First link of a robot leg: it holds two hobby servos, one turning the leg about a vertical hip axis, one lifting it.

Datum: hip axis at x = y = 0, x outward, z up.
- Each servo: case 40.4 x 20 mm, 26.7 mm deep below its ears, output 10.1 mm from one end; ear holes on 49.5 x 10 mm, centred on the case, for 2.9 x 9.5 mm tapping screws; flat lead 1.3 x 3.9 mm from the end near the output, 4 mm above the case's bottom.
- Hip: ears' underside at z = 5, body plates at z = 21.5 and -27.5.
- Lift: axis along y through x = 59, z = -37; ears' underside at y = 17.75, the next link's plates at y = 34.25 and -14.75.
- Opposite each output, a 5 mm pin with a 13 mm flange is pressed in on the axis, seated at z = -25.5 and y = -12.75.
- The lift lead and one from further out pass underneath to the body, with plugs already fitted.
- Load: 33 N upward at a foot 133 mm out; the lift servo stalls at 2 N m.
- Users must be able to make a spare at home.
- 120 a year.

Spares made at home point to filament printing, and I choose PETG. The foot's 33 N bends this link with 33 x 0.133 = 4.4 N m at the hip, so it is printed on its side: the layers then run unbroken from one axis to the other.

Each servo drops into a cradle with 2.5 mm side walls and 0.25 mm play, and its ears sit on pads. The pin's floor is 3.6 mm thick, reamed to 5 mm, and the flange bears on its face. A block 25.5 mm wide joins the two cradles; the lift servo's case leans back into it at 40 degrees. When that servo stalls it pushes on the lower wall, which is 4.5 mm thick there.

The two outer leads lie flat, one over the other, in a channel 4.4 mm wide and 2.7 mm deep. It is open below, so fitted plugs don't matter. Two tabs with a 1.6 mm slit let a lead in edgewise and keep it there.

The part in CadQuery (millimetres):

```python
"""Coxa."""

from math import cos, radians, sin
import cadquery as cq

LEAD_IN = 0.4
PRINT_PLAY = 0.2
SERVO_L, SERVO_W = 40.4, 20
SERVO_NOSE = 10.1  # from the output to the near end of the case
SERVO_MID = SERVO_NOSE - SERVO_L / 2
SERVO_DOWN = 26.7
EAR_PITCH = (49.5, 10)
EAR_HOLES = [(SERVO_MID + end * EAR_PITCH[0] / 2, side * EAR_PITCH[1] / 2) for end in (1, -1) for side in (1, -1)]
REAR_EAR = (SERVO_MID - EAR_PITCH[0] / 2, 0)
LEAD_W = 3.9
LEAD_Z = 4 - SERVO_DOWN
EAR_SEAT = 5
BEARING_BORE = 5
PIN_HOLE_DEPTH = 4
CRADLE_W, CRADLE_R, BAND, CUP, CUP_BACK = 25.5, 5, 12, 25.5, -8
CRADLE_FRONT, CRADLE_BACK, PAD_R = 17.5, -39, 2
POCKET_L, POCKET_W = SERVO_L + 0.5, SERVO_W + 0.5  # the standard servo's window
POCKET_BACK, FLOOR = SERVO_MID - POCKET_L / 2, EAR_SEAT - SERVO_DOWN - PRINT_PLAY
EAR_PILOT = 2.5
EAR_PILOT_DEPTH = 9
WINDOW_W, WINDOW_H, WINDOW_R, WINDOW_Z = 10, 9.5, 2, -16.5
NOTCH_W, NOTCH_L, NOTCH_R = 5, 4.5, 1  # the lead folds into this notch while the servo slides in
GROOVE_Y, GROOVE_W, GROOVE_H = 7, 5, 1.7  # the lead's groove under the servo
GROOVE_Z, EXIT_Z = FLOOR - GROOVE_H / 2, EAR_SEAT + LEAD_Z
TURN_ROOM = 15.5  # the lead turns back within this reach
LIFT_OUT, LIFT_DROP, COXA_SLOPE = 59, 37, 40
BLOCK_W = 32
HAUNCH = 2  # the lift cradle's lower wall is this much thicker, for the servo's stall
PORT_X, PORT_Z, PORT_L, PORT_H = 19.3, -16, 13.4, 10.4
CHANNEL_Y, CHANNEL_W, CHANNEL_H = -8.8, 4.4, 2.7  # open below: the lift and knee leads are laid in, plugs and all
CHANNEL_TABS, TAB_L, TAB_T, TAB_SLIT = (-5, 14), 4, 1, 1.6  # a lead slips edgewise past these tabs
LIFT_PLANE = cq.Plane((LIFT_OUT, CRADLE_W / 2, -LIFT_DROP), (cos(radians(COXA_SLOPE)), 0, -sin(radians(COXA_SLOPE))), (0, 1, 0))
STANDING = (True, True, False)


def bore(diameter, depth):
    """A hole down from z = 0, with a lead-in."""
    radius = diameter / 2
    return (
        cq.Workplane("XZ")
        .polyline([(0, 0), (radius + LEAD_IN, 0), (radius, -LEAD_IN), (radius, -depth), (0, -depth)])
        .close()
        .revolve(360, (0, 0), (0, 1))
    )


def cradle():
    """Band, cup and the pads for the ears, before the servo's room is cut."""
    body = (
        cq.Workplane("XZ")
        .polyline([(CRADLE_BACK, 0), (CRADLE_BACK, -BAND), (CUP_BACK, -BAND), (CUP_BACK, -CUP), (CRADLE_FRONT, -CUP), (CRADLE_FRONT, 0)])
        .close()
        .extrude(CRADLE_W / 2, both=True)
        .edges("|Z").edges(">X").fillet(CRADLE_R)
        .edges("|Z").edges("<X").fillet(2)
    )
    pads = (
        cq.Workplane(origin=((CRADLE_FRONT + CRADLE_BACK) / 2, 0, 0))
        .box(CRADLE_FRONT - CRADLE_BACK, SERVO_W, EAR_SEAT, centered=STANDING)
        .edges("|Z").fillet(PAD_R)
    )
    return body.union(pads)


def servo_room(side):
    """What each cradle gives up: the pocket, the lead's way on that side, the ear screws' pilots and the idler pin's hole."""
    room = cq.Workplane(origin=(SERVO_MID, 0, FLOOR)).box(POCKET_L, POCKET_W, EAR_SEAT - FLOOR, centered=STANDING)
    for height, length in ((0, POCKET_L), (EAR_SEAT, POCKET_L + 2 * LEAD_IN)):  # lead-ins on the side walls and on the pads
        room = room.union(
            cq.Workplane(origin=(SERVO_MID, 0, height))
            .rect(length, POCKET_W + 2 * LEAD_IN)
            .workplane(offset=-LEAD_IN)
            .rect(length - 2 * LEAD_IN, POCKET_W)
            .loft()
        )
    groove = cq.Workplane(origin=((CUP_BACK + TURN_ROOM) / 2, side * GROOVE_Y, GROOVE_Z)).box(TURN_ROOM - CUP_BACK, GROOVE_W, GROOVE_H)
    turn = cq.Workplane(
        origin=((SERVO_NOSE + TURN_ROOM) / 2, side * (GROOVE_Y + (GROOVE_W - NOTCH_W) / 2) / 2, FLOOR - GROOVE_H)
    ).box(TURN_ROOM - SERVO_NOSE, GROOVE_Y + (GROOVE_W + NOTCH_W) / 2, EXIT_Z + LEAD_W / 2 - FLOOR + GROOVE_H, centered=STANDING)
    notch = (
        cq.Workplane(origin=(SERVO_NOSE, 0, FLOOR))
        .box(2 * NOTCH_L, NOTCH_W, EAR_SEAT - FLOOR, centered=STANDING)
        .edges("|Z").fillet(NOTCH_R)
    )
    room = room.union(groove).union(turn).union(notch)
    for x, y in EAR_HOLES:
        room = room.union(bore(EAR_PILOT, EAR_PILOT_DEPTH).translate((x, y, EAR_SEAT)))
    pin_hole = bore(BEARING_BORE, PIN_HOLE_DEPTH).rotate((0, 0, 0), (1, 0, 0), 180).translate((0, 0, -CUP))
    return room.union(pin_hole)


def end_window():
    return (
        cq.Workplane(origin=((SERVO_NOSE + CRADLE_FRONT) / 2, 0, WINDOW_Z))
        .box(CRADLE_FRONT - SERVO_NOSE, WINDOW_W, WINDOW_H)
        .edges("|X").fillet(WINDOW_R)
    )


def at_lift(part):
    return cq.Workplane(obj=part.val().moved(cq.Location(LIFT_PLANE)))


def along_slope(end, z):
    return (end.x - (z - end.z) * cos(slope) / sin(slope), z)


slope = radians(COXA_SLOPE)
ends = [LIFT_PLANE.toWorldCoords((POCKET_BACK, side * BLOCK_W / 2, 0)) for side in (-1, 1)]

# the block that joins the two cradles
block = (
    cq.Workplane("XZ")
    .polyline([(0, 0), (0, -CUP), along_slope(ends[1], -CUP), (ends[1].x, ends[1].z), (ends[0].x, ends[0].z), along_slope(ends[0], 0)])
    .close()
    .extrude(CRADLE_W / 2, both=True)
)
wall = CRADLE_W / 2
haunch = (
    cq.Workplane(LIFT_PLANE)
    .polyline([(CRADLE_BACK, wall), (0, wall), (CUP_BACK, wall + HAUNCH), (CRADLE_BACK, wall + HAUNCH)])
    .close()
    .extrude(-BAND)
)
coxa = cradle().union(block).union(at_lift(cradle())).union(haunch)
coxa = coxa.cut(servo_room(1)).cut(at_lift(servo_room(1))).cut(at_lift(end_window()))

# a rod through this hole pushes the lift servo out
rod_hole = cq.Workplane(LIFT_PLANE).pushPoints([REAR_EAR]).circle(EAR_PILOT / 2).extrude(2 * CRADLE_W, both=True)
coxa = coxa.cut(rod_hole)

# the port, through which the hip servo's lead is dressed
port = cq.Workplane(origin=(PORT_X, 0, PORT_Z)).box(PORT_L, CRADLE_W, PORT_H).edges("|Y").fillet(1.5)
coxa = coxa.cut(port)

# the channel follows the underside
mouth, roof = ends[1] + cq.Vector(sin(slope), 0, cos(slope)) * CHANNEL_H, CHANNEL_H - CUP
channel = (
    cq.Workplane("XZ", origin=(0, CHANNEL_Y, 0))
    .polyline([(CUP_BACK, roof), (CUP_BACK, ends[1].z), (ends[1].x, ends[1].z), (mouth.x, mouth.z), along_slope(mouth, roof)])
    .close()
    .extrude(CHANNEL_W / 2, both=True)
)
coxa = coxa.cut(channel)

slit = CHANNEL_Y + CHANNEL_W / 2 - TAB_SLIT
tabs = (
    cq.Workplane(origin=(0, (slit - CRADLE_W / 2) / 2, -CUP - TAB_T))
    .pushPoints([(x, 0) for x in CHANNEL_TABS])
    .box(TAB_L, CRADLE_W / 2 + slit, TAB_T, centered=STANDING)
)
result = coxa.union(tabs)
```
